Body of an air-cooled MIG torch, 200 A, on a robot. It holds the live parts and keeps them from the metal clamp. 1,000 a year.

Datum: the clamp's rear face, forward positive.

- Clamp: bore 62, from 0 to 56, with a slot 4 wide and 8 long, open at the rear, to set the angle. The body goes in from behind.
- Live brass core: 32 across from 64, with a 44 flange from 128 to 134, clocked by a 3 mm pin at radius 19, 139° clockwise from the clamp's slot as seen from behind.
- Front nut, M54 × 1.5, from 120: it presses the neck on that flange.
- Slit band with an inward rib of 61, between 87 and 94.
- Rear cuff, M54 × 1.5: its front end stops at −29, and it holds a ring, 52 across, behind −44.
- Cable gland, M25 × 1.5 with 9 of thread, seated at −18 from behind. Its hexagon is 30 across flats and needs a socket.

This part is insulator and structure at once, next to a hot conductor. I turn it from phenolic laminate rod, which takes more heat than acetal.

The barrel is a sliding fit in the 62 clamp. A 65 mm shoulder stops on the clamp's rear face, so the torch returns to the same depth. A reamed hole takes a 4 mm pin, which stands out 3 and drops into the clamp's slot. Inside the clamp the wall is (62 − 32) / 2 = 15 mm of laminate, and the core starts 8 ahead of the clamp.

At the front, a recess of 44.2 × 6 takes the core's flange flush, so the nut's force goes through the neck and flange into the body. The wall between recess and thread is still about 4 mm.

A waist with the M25 thread separates the core's 32 bore from a rear bore of 42. The gland's hexagon is 34.6 over its corners, which leaves 3.7 a side for the socket.

The band's groove is 60.8 across. Both outer threads end in relief grooves of 51.

The model, in FreeCAD:

```python
"""Torch body. z points forward, and the clamp's rear face lies on z = 80."""

import math
import FreeCAD as App
import Part
from FreeCAD import Vector

PLAY = 0.04  # off the shaft of a slip fit
LEAD_IN = 0.5


def polar(radius, angle):
    return radius * math.cos(math.radians(angle)), radius * math.sin(math.radians(angle))


def corners(u0, u1, v0, v1):
    return [(u0, v0), (u1, v0), (u1, v1), (u0, v1)]


def turned(profile):
    """A round piece from (diameter, z) points."""
    points = [Vector(d / 2, 0, z) for d, z in profile]
    face = Part.Face(Part.makePolygon(points + points[:1]))
    return face.revolve(Vector(0, 0, 0), Vector(0, 0, 1), 360)


def reamed(at, outward, d, depth):
    """The solid that a blind reamed hole takes away."""
    drill = round(d - 0.2, 1)
    deep = depth + 1
    tool = turned([
        (0, 0.3), (d + 2 * LEAD_IN + 0.6, 0.3), (d, -LEAD_IN), (d, -depth),
        (drill, -depth), (drill, -deep), (0, -deep - drill / 2 * math.tan(math.radians(20))),
    ])
    tool.Placement = App.Placement(at, App.Rotation(Vector(0, 0, 1), outward))
    return tool


CLAMP_START = 80
GRIP_D = 62
BODY_PIN, BODY_PIN_REACH = (0, CLAMP_START + 5), 3  # clocks the torch in its clamp
TORCH_THREAD = 54
CORE_D = 32
BODY_FRONT = 214
WAIST_THREAD = 25
WAIST = (62, 80)
COLLAR_D, COLLAR_WIDTH = 44, 6  # of the neck, and of the core
BAND_GROOVE = (167, 174)
BODY_PROFILE = (
    [(52, 36), (TORCH_THREAD, 37), (TORCH_THREAD, 48), (51, 48), (51, 51), (64, 51), (65, 51.5), (65, CLAMP_START), (GRIP_D - PLAY, CLAMP_START), *corners(GRIP_D - PLAY, GRIP_D - 1.2, *BAND_GROOVE),
     (GRIP_D - PLAY, 198), (60, 199), (51, 199), (51, 202), (TORCH_THREAD, 202), (TORCH_THREAD, BODY_FRONT - 1), (52, BODY_FRONT)],
    [(42, 36), (42, WAIST[0]), (WAIST_THREAD, WAIST[0]), (WAIST_THREAD, WAIST[1]), (CORE_D, WAIST[1]), (CORE_D, BODY_FRONT - COLLAR_WIDTH), (COLLAR_D + 0.2, BODY_FRONT - COLLAR_WIDTH), (COLLAR_D + 0.2, BODY_FRONT)],
)
INDEX_RADIUS = 19
NECK_TURN = 229  # about the torch's axis
BODY_CUTS = [
    reamed(Vector(*polar(INDEX_RADIUS, NECK_TURN + 90), BODY_FRONT - COLLAR_WIDTH), Vector(0, 0, 1), 3, 12.5 - COLLAR_WIDTH),
    reamed(Vector(-GRIP_D / 2, *BODY_PIN), Vector(-1, 0, 0), 4, 8 - BODY_PIN_REACH),
]

outside, inside = BODY_PROFILE
body = turned(outside + inside[::-1])
for tool in BODY_CUTS:
    body = body.cut(tool)

result = body
Part.show(result)
```
